This piece catches a drone's swinging arm and holds it in place. The arm is a 16 mm aluminium tube midway between two plates 22 mm apart. It enters sideways and must stop when its axis reaches our datum, 51 mm from its pivot (65 mm where the folded arm is held). Behind the datum each plate has two 2.7 mm holes, 9 and 18 mm from the tube's axis, for M2.5 screws from outside. In flight the tube presses toward the upper plate with 118 N. It must not leave by itself, yet a hand at the motor, 302 mm from the pivot, should free it with about 8 N. Toward the pivot there are 24 mm of room along the tube. It works outdoors, in dry and damp air, through thousands of foldings. 16,000 a year.

Carrying 118 N and letting go at a light push don't suit one shape, so a single moulding has two zones. A solid seat, 7 mm wide, fills the gap between the plates. The lift goes through 3 mm of nylon straight into the plate, and the seat's round back is the end stop.

Beside it, toward the pivot, a spring ring 7 mm wide does the snapping. A 1.2 mm slit parts them, except for a 6 mm bridge. The ring's mouth is 14.4 mm, so each lip gives 0.8 mm as the tube passes. 8 N at 302 mm is 2.4 N m, or about 57 N at the ring of the open arm. An 8 mm ring of PA6-GF30 would give that in damp air, but dry it is about half as stiff again.

Where the folded arm is held, such a ring is 56 mm from the pivot, and the same 57 N takes about 10.6 N at the motor, a third too much. In dry PA6-GF30 it takes about 86 N, or 12 N at the motor for the open arm and 16 N for the folded one. So the ring is 7 mm wide, and the clip is moulded in PA12-GF30, which is about as stiff as damp PA6-GF30 and hardly changes as it dries. That gives about 50 N in damp and dry air, or 7 N at the motor to free the open arm and 9.4 N to free the folded one. One clip serves both places, so the push is 1 N under the 8 N asked in one and 1.4 N over it in the other. The 50 N is an estimate to be tested in damp nylon, and in dry.

PA6-GF30 is strong enough for the seat and still springs, but stiffens too much as it dries. PA12-GF30 also carries the 118 N with ease. The ring thickens toward its root to even out the strain. Four holes of 3.5 mm take brass inserts for the plate screws.

CAD program (CadQuery, mm):

```python
"""Clip. Snap clip: the tube lies along z and enters from +x; the plates lie at +y and -y, and the ring toward the pivot."""

import math
import cadquery as cq

TUBE_D = 16
M25 = 2.5
INSERT_HOLE = M25 + 1  # the standard hole of an M2.5 heat-set insert; its knurl is 0.4 larger
INSERT_LEAD = 0.3
INSERT_BOSS = 2 * INSERT_HOLE
DRAFT = 1
GAP = 22  # between the two plates
CLIP_W, CLIP_BACK, CLIP_SCREWS = INSERT_BOSS, 22, (9, 18)
CLIP_JAW = [(2, TUBE_D / 2), (5, 9), (5, GAP / 2)]  # flat past the tube's crown, then a lead-in
CLIP_WEB, CLIP_NOTCH_H, CLIP_NOTCH_R, CLIP_HOLE_DEPTH = 12, 13.6, 4, 5
RING_W, RING_SLIT, RING_BRIDGE = 7, 1.2, 6  # the ring hangs on the seat's web by a bridge
RING_MOUTH = 14.4  # each lip gives 0.8 as the tube passes; in PA12-GF30 the open arm leaves at about 2.1 N m, the folded one at 2.8
RING_GRIP = 0.3  # each lip is moulded so far inside the seated tube, and presses it home
RING_TIP = [(4.8, 7.9), (4.8, 9), (2, 9.6)]  # lead-in and tip; fully spread, it clears the plate by 0.3
RING_FLANK = (-6, 9.3)  # the ring thickens toward its root, for an even strain


def lean(depth):
    return depth * math.tan(math.radians(DRAFT))


def insert_seat(depth):
    """The hole for a heat-set insert, down from z = 0, with its lead-in."""
    r = INSERT_HOLE / 2
    return (
        cq.Workplane("XZ")
        .polyline([(0, 0), (r + INSERT_LEAD, 0), (r, -INSERT_LEAD), (r, -depth), (0, -depth)])
        .close()
        .revolve(360, (0, 0, 0), (0, 1, 0))
    )


def mirrored(points):
    """The same points below the x axis, in reverse order."""
    return [(x, -y) for x, y in reversed(points)]


def seat_outline(z, inset=0):
    """The clip's seat seen along the tube; what bears on neither tube nor plate is drawn in by the draft."""
    r, top, back = TUBE_D / 2, GAP / 2, CLIP_BACK - inset
    flat, *tip = CLIP_JAW
    notch_x, notch_y = CLIP_WEB - inset, CLIP_NOTCH_H / 2 + inset
    notch_r = CLIP_NOTCH_R + inset
    round_x, round_y = -notch_x - notch_r, notch_y - notch_r  # centre of the notch's rounding
    mid = notch_r * math.sqrt(0.5)
    side = [flat, *[(x - inset, y) for x, y in tip], (-back, top), (-back, notch_y), (round_x, notch_y)]
    return (
        cq.Workplane("XY", origin=(0, 0, z))
        .moveTo(0, -r)
        .threePointArc((-r, 0), (0, r))
        .polyline(side, includeCurrent=True)
        .threePointArc((round_x + mid, round_y + mid), (-notch_x, round_y))
        .lineTo(-notch_x, -round_y)
        .threePointArc((round_x + mid, -round_y - mid), (round_x, -notch_y))
        .polyline(mirrored(side)[1:], includeCurrent=True)
        .close()
    )


def ring_outline(z, inset=0):
    """The clip's spring ring as moulded; its outside is drawn in by the draft."""
    r = TUBE_D / 2
    lip_x, lip_y = math.sqrt((r - RING_GRIP) ** 2 - RING_MOUTH**2 / 4), RING_MOUTH / 2
    # the lip's arc leaves the ring's crown at a tangent
    half_angle = math.atan2(r - lip_y, lip_x)
    lip_r = lip_x / math.sin(2 * half_angle)
    mid_x, mid_y = lip_r * math.sin(half_angle), r - lip_r * (1 - math.cos(half_angle))
    (tip_x, tip_y), (_, tip_top), crown = RING_TIP
    crown, flank = (crown[0], crown[1] - inset), (RING_FLANK[0] + inset / 2, RING_FLANK[1] - inset)
    tip = [(tip_x - inset, tip_y), (tip_x - inset, tip_top - inset), crown]
    return (
        cq.Workplane("XY", origin=(0, 0, z))
        .moveTo(lip_x, -lip_y)
        .threePointArc((mid_x, -mid_y), (0, -r))
        .threePointArc((-r, 0), (0, r))
        .threePointArc((mid_x, mid_y), (lip_x, lip_y))
        .polyline(tip, includeCurrent=True)
        .threePointArc(flank, (inset - CLIP_WEB, 0))
        .threePointArc((flank[0], -flank[1]), (crown[0], -crown[1]))
        .polyline(mirrored(tip)[1:], includeCurrent=True)
        .close()
    )


def ruled_loft(bottom, top):
    return cq.Workplane(obj=cq.Solid.makeLoft([bottom.val(), top.val()], True))


ring_z = -CLIP_W / 2 - RING_SLIT
seat = ruled_loft(seat_outline(-CLIP_W / 2), seat_outline(CLIP_W / 2, lean(CLIP_W)))
bridge = (
    ring_outline(ring_z)
    .extrude(RING_SLIT)
    .intersect(cq.Workplane("XY").box(CLIP_BACK * 2, RING_BRIDGE, CLIP_BACK * 2))
)
ring = ruled_loft(ring_outline(ring_z), ring_outline(ring_z - RING_W, 0.6 * lean(RING_W)))
clip = seat.union(bridge).union(ring)
for s in CLIP_SCREWS:
    for side in (1, -1):
        clip = clip.cut(
            insert_seat(CLIP_HOLE_DEPTH)
            .rotate((0, 0, 0), (1, 0, 0), -side * 90)
            .translate((-s, side * GAP / 2, 0))
        )

result = clip
```
